One end of a drone's tilting camera turns in a small ball bearing. We need the fixed pivot that joins this bearing to the arm of the yoke, and the camera's lead has to pass through it.

Measure along the pivot's axis from the bearing's inner end, outward. The bearing is a shielded 683: bore 3 mm, 3 mm wide, inner ring 4.3 mm across at its face. The yoke's wall lies from 4.1 to 5.35 mm and has a 4.1 mm hole. Beyond it is a hollow, free to about 8.9 mm, from which the pivot is put in last.

The lead is 1 mm thick, six fine cores, and turns at the bearing's end as the camera tilts through 170°. It must not be cut or chafed in years of use. The load is small: half of an 11 g camera, plus the knocks of landing. 60,000 a year.

With a 3 mm bearing outside and a 1 mm lead inside, little wall is left: a 2.98 mm journal with a 1.8 mm bore keeps 0.59 mm. That wants metal, and free-cutting brass turns cleanly from the bar.

The journal fills the bearing's 3 mm. Behind it a step of 4 mm meets the inner ring only, because that ring is 4.3 mm across, so the bearing turns freely. The same 4 mm runs through the yoke's hole with 0.1 mm of play, and a flange, 5.5 mm across and 0.8 mm thick, stops against the wall's outer face at 5.35 mm. One push from the hollow side thus sets the depth. Glue holds it there.

The lead decides the edges. The bore has a 0.6 mm countersink at the flange, where the lead bends away, and a 0.2 mm chamfer at the tip. Tumbling then takes off the burrs.

The part in FreeCAD (millimetres):

```python
"""Pivot bush."""

import FreeCAD as App
import Part
from FreeCAD import Vector

BUSH_STEPS, BUSH_BORE, BUSH_CHAMFER, BUSH_MOUTH = [(2.98, 3), (4, 5.35), (5.5, 6.15)], 1.8, 0.2, 0.6

(journal, a), (seat, b), (flange, c) = BUSH_STEPS
bore = BUSH_BORE / 2
profile = [(bore, BUSH_CHAMFER), (bore + BUSH_CHAMFER, 0), (journal / 2 - BUSH_CHAMFER, 0), (journal / 2, BUSH_CHAMFER), (journal / 2, a), (seat / 2, a), (seat / 2, b),
           (flange / 2, b), (flange / 2, c), (bore + BUSH_MOUTH, c), (bore, c - BUSH_MOUTH)]
points = [Vector(x, 0, z) for x, z in profile]
face = Part.Face(Part.makePolygon(points + points[:1]))
bush = face.revolve(Vector(0, 0, 0), Vector(0, 0, 1), 360)

result = bush
Part.show(result)
```
